A spray head on a farm drone hangs from a rod and has its own small motor. The housing encloses that motor and joins the head to the rod. Heights are from the housing's lower end, on the common axis.

- Below, a round shroud carries the motor. Its M30 x 1 male thread reaches 6 mm up into the housing. An O-ring, 28 x 1.5 mm, lies round the shroud in the lowest 2 mm and must be sealed.
- The motor, 28 mm across, occupies 6 to 32 mm.
- A sealing bung made for a 12 mm bore grips the motor's lead, from 34 to 40 mm.
- The rod is 16 mm across and ends at 42 mm. It has M3 threads on two opposite sides at 49 mm.
- A hose fitting stands beside the housing, 17.3 mm from the axis.
- IP55, in pesticide spray. 1,200 a year.

Everything here shares one axis, so the housing is turned from 6061-T6 bar in two chuckings, threaded and then cross-drilled. Machining keeps thread and O-ring seat concentric, which the seal needs. The metal is left bare, so its resistance to the spray is still to be tested.

The outside is 34 mm, which clears the hose fitting by 0.3 mm and leaves 2 mm of wall outside the thread. A plain mouth of 30.4 mm, 2 mm deep, presses on the O-ring before the thread begins. Above the thread the bore is 29 mm, 0.5 mm clear of the motor all round, and ends at 33 mm, 1 mm above it.

A web with a 12 mm hole follows, from 33 to 42 mm, and holds the lead's bung. The rod stands on this web in a 16.15 mm seat 14 mm deep. The body tapers there to a 20 mm neck, with 1.9 mm of wall. One 3.4 mm cross hole serves both M3 screws.

CAD program (FreeCAD, mm):

```python
"""Nozzle housing."""

import FreeCAD as App
import Part
from FreeCAD import Vector

CLEAR3 = 3.4
ROD_SEAT = 16.15
ROD_SCREWS = (49, 197)
HOUSING_D, HOUSING_H, HOUSING_CONE, NECK_D, NECK_H, ROD_LOW = 34, 33, 44, 20, 56, 42
SHROUD_THREAD = 30
SHROUD_SPIGOT = 6
RING_D = 28
RING_SEAT = 30.4
LEAD_WAY = 12


def turned(profile):
    """Revolves corners (radius, height) about the Z axis."""
    points = [Vector(x, 0, z) for x, z in profile]
    face = Part.Face(Part.makePolygon(points + points[:1]))
    return face.revolve(Vector(0, 0, 0), Vector(0, 0, 1), 360)


HOUSING_PROFILE = [(NECK_D / 2 - 0.5, NECK_H), (NECK_D / 2, NECK_H - 0.5), (NECK_D / 2, HOUSING_CONE), (HOUSING_D / 2, HOUSING_H), (HOUSING_D / 2, 0)]
HOUSING_SEAT = [(ROD_SEAT / 2 + 0.5, NECK_H), (ROD_SEAT / 2, NECK_H - 0.5), (ROD_SEAT / 2, ROD_LOW), (LEAD_WAY / 2, ROD_LOW)]
HOUSING_HOLE = Part.makeCylinder(CLEAR3 / 2, 2 * NECK_D, Vector(NECK_D, 0, ROD_SCREWS[0]), Vector(-1, 0, 0))
HOUSING_THREAD = SHROUD_SPIGOT + 2
SHROUD_RELIEF = (RING_D, 2)
HOUSING_MOUTH = [(RING_SEAT / 2 + 0.3, 0), (RING_SEAT / 2, 0.5), (RING_SEAT / 2, SHROUD_RELIEF[1])]

r = SHROUD_THREAD / 2
housing = turned([*HOUSING_PROFILE, *HOUSING_MOUTH, (r, SHROUD_RELIEF[1]), (r, HOUSING_THREAD), (r - 0.5, HOUSING_THREAD), (r - 0.5, HOUSING_H), (HOUSING_SEAT[-1][0], HOUSING_H), *HOUSING_SEAT[::-1]])
housing = housing.cut(HOUSING_HOLE)

result = housing
Part.show(result)
```
